A laser's ring magnet, 51 mm outside, 38 mm in the bore and 102 mm long, lies in the 90° vee of a bench, and a clamp at each end must hold it down and stop it endwise without diverting its field or covering the bore. From the magnet's axis, the bench's flat top is 14.1 mm down, with a strip 6 mm thick free for fixing from 22 to 35 mm out on each side; a board bracket stands 36.5 mm to one side; and a rubber pad 24 mm wide, 16 mm long and 3 mm thick, flush with the magnet's end, must be squeezed to 2.25 mm at its middle, for an estimated 550 N. At 15 g in shipping, the 0.78 kg of magnet and tube pulls 115 N, shared upward but taken by one clamp endwise; 2,000 are needed a year, for clean-room air.

The magnet must be pressed into its vee with a set force and kept from sliding out. A bridge that bottoms on the bench fixes the pad's squeeze by its own height: the roof lies 27.75 mm above the axis, 2.25 mm over the magnet. It is milled from 6061-T6 aluminium, which leaves the field alone.

The roof is 7.25 mm thick and 20 mm long. Between M4 screws 61 mm apart it sees at most (608 N / 2) × 30.5 mm / 175 mm³ = 53 MPa. The 9 mm legs stand 0.5 mm off the magnet, so only the vee sets its place.

A 3.5 mm lip covers the top 4 mm of the magnet's end and stays 2.5 mm clear of the bore. All 115 N at its edge gives 115 × 6.25 / 56 = 13 MPa. The opening's 9 mm corner radii suit a stout cutter.

The part in FreeCAD (millimetres):

```python
"""Magnet clamp. It is screwed down solid and ties the bench's rails. Its pad presses the magnet with about 550 N; its lip stops it endwise.

The origin is on the magnet's axis at the lip's outer face, y is up and z runs inward along the magnet. BENCH_Z and BEAM are the heights of the bench's underside and the magnet's axis above the soles of the laser's feet; LIP_Z is a height above the axis."""

import FreeCAD as App
import Part
from FreeCAD import Vector

CLEAR_M4 = 4.5
BENCH_Z = 35
BEAM = 55.1
MAGNET_D = 51
BENCH_T = 6
BENCH_HALF = 35
BENCH_TOP = BENCH_Z + BENCH_T
CLAMP_T, CLAMP_SEAT, CLAMP_X, CLAMP_GAP, CLAMP_R, LIP, LIP_Z = 20, 35, 30.5, 0.5, 9, 3.5, 21.5
CUSHION, SQUEEZE = (24, 16, 3), 0.25
CLAMP_ROOF = MAGNET_D / 2 + CUSHION[2] * (1 - SQUEEZE)


def corners(x0, x1, y0, y1):
    return [Vector(x0, y0, 0), Vector(x1, y0, 0), Vector(x1, y1, 0), Vector(x0, y1, 0)]


def rounded(points, radius):
    arcs = []
    for i, point in enumerate(points):
        start = point + (points[i - 1] - point).normalize() * radius
        end = point + (points[(i + 1) % len(points)] - point).normalize() * radius
        center = start + end - point
        middle = center + (point - center).normalize() * radius
        arcs.append(Part.Arc(start, middle, end))
    edges = []
    for i, arc in enumerate(arcs):
        edges.append(Part.LineSegment(arcs[i - 1].EndPoint, arc.StartPoint).toShape())
        edges.append(arc.toShape())
    return Part.Face(Part.Wire(edges))


def bridge(roof, thickness):
    inside = MAGNET_D / 2 + CLAMP_GAP
    outline = rounded(corners(-BENCH_HALF, BENCH_HALF, BENCH_TOP - BEAM, CLAMP_SEAT), 0.5)
    opening = rounded(corners(-inside, inside, -MAGNET_D, roof), CLAMP_R)
    up = Vector(0, 0, thickness)
    return outline.extrude(up).cut(opening.extrude(up))


clamp = bridge(CLAMP_ROOF, CLAMP_T).fuse(bridge(LIP_Z, LIP)).removeSplitter()
for x in (-CLAMP_X, CLAMP_X):
    clamp = clamp.cut(Part.makeCylinder(CLEAR_M4 / 2, 2 * BEAM, Vector(x, -BEAM, CLAMP_T / 2), Vector(0, 1, 0)))

result = clamp
Part.show(result)
```
